A recorder's capstan and flywheel, together about 35 g, stand on this piece, which sets their height. From the capstan's lower end (x right, y rear, z up), the chassis that carries the piece has its underside at z 11.6 and M2 threads at (-7.7, 25.5) and (10.7, 25.5); the flywheel is 38.8 mm across and fills z 0.9 to 8.4, and the case's floor lies at z -2.6. A drive belt leaves the flywheel to the rear at z 6.4, and at y 21 its two runs leave x -12.0 to 16.6 free between them; 100,000 pieces are needed a year.

The support has to reach from the chassis round the flywheel's rear edge and under it. One strip of 1 mm steel bent to a Z does that. It is made in a progressive die and zinc plated.

The upright stands at y 20.3 to 21.3, 0.9 mm behind the flywheel. At 24 mm wide it passes between the belt's runs, with about 1.5 mm free on the left and 3 mm on the right. The lower leg's upper face is z 0, so the flywheel turns 0.9 mm above it, and 1.6 mm remain to the floor.

The leg runs 5 mm past the capstan's axis and tapers from 24 to 10 mm, since the bending moment falls toward its end. Under 0.35 N, 20.8 mm from the upright, the whole piece gives about 0.01 mm. Both bends have an inner radius of 1 mm, equal to the thickness. Two 2.4 mm holes take the M2 screws.

The part in FreeCAD (millimetres):

```python
"""Thrust plate. x right, y rear, z up from the case's lower front left corner; the capstan's lower end is at (79, 30.5, 4.4)."""

import FreeCAD as App
import Part
from FreeCAD import Vector

CLEAR = 2.4
THRUST_SCREWS = [(71.3, 56), (89.7, 56)]
BAY_X = 55
HUB_Y = 61.5
CAPSTAN = (BAY_X + 48 / 2, HUB_Y - 31)
STEEL = 1
CHASSIS_Z = (16, 17)
THRUST_Z = 4.4

(left, y), (right, _) = THRUST_SCREWS
top, low, edges = CHASSIS_Z[0] - STEEL / 2, THRUST_Z - STEEL / 2, (left - 2.8, right + 2.8)
web, front = y - 4.7, CAPSTAN[1] - 5
half = STEEL / 2
inner, outer = STEEL, 2 * STEEL  # bend radii


def line(start, end):
    return Part.LineSegment(start, end).toShape()


def bend(start, end, centre):
    radius = (start - centre).Length
    middle = centre + (start + end - centre * 2).normalize() * radius
    return Part.Arc(start, middle, end).toShape()


# Sheet bent from the top flange down the web to the low plate
points = [
    Vector(edges[0], py, pz)
    for py, pz in [
        (y + 3, top + half),
        (web - half + outer, top + half),
        (web - half, top + half - outer),
        (web - half, low + half + inner),
        (web - half - inner, low + half),
        (front, low + half),
        (front, low - half),
        (web + half - outer, low - half),
        (web + half, low - half + outer),
        (web + half, top - half - inner),
        (web + half + inner, top - half),
        (y + 3, top - half),
    ]
]
upper = Vector(edges[0], web - half + outer, top + half - outer)
lower = Vector(edges[0], web + half - outer, low - half + outer)
bends = {1: upper, 3: lower, 7: lower, 9: upper}  # bend centres by starting point

profile = []
for i, start in enumerate(points):
    end = points[(i + 1) % len(points)]
    profile.append(bend(start, end, bends[i]) if i in bends else line(start, end))
p = Part.Face(Part.Wire(profile)).extrude(Vector(edges[1] - edges[0], 0, 0))

# Tapered sides of the low plate
for x, side in zip(edges, (-1, 1)):
    corners = [(x, 46), (x - side * 7, front), (x, front), (x, 46)]
    triangle = Part.makePolygon([Vector(cx, cy, low - 1) for cx, cy in corners])
    p = p.cut(Part.Face(triangle).extrude(Vector(0, 0, 2)))

# Screw holes in the top flange
for sx, sy in THRUST_SCREWS:
    p = p.cut(Part.makeCylinder(CLEAR / 2, 2, Vector(sx, sy, top - 1)))

result = p
Part.show(result)
```
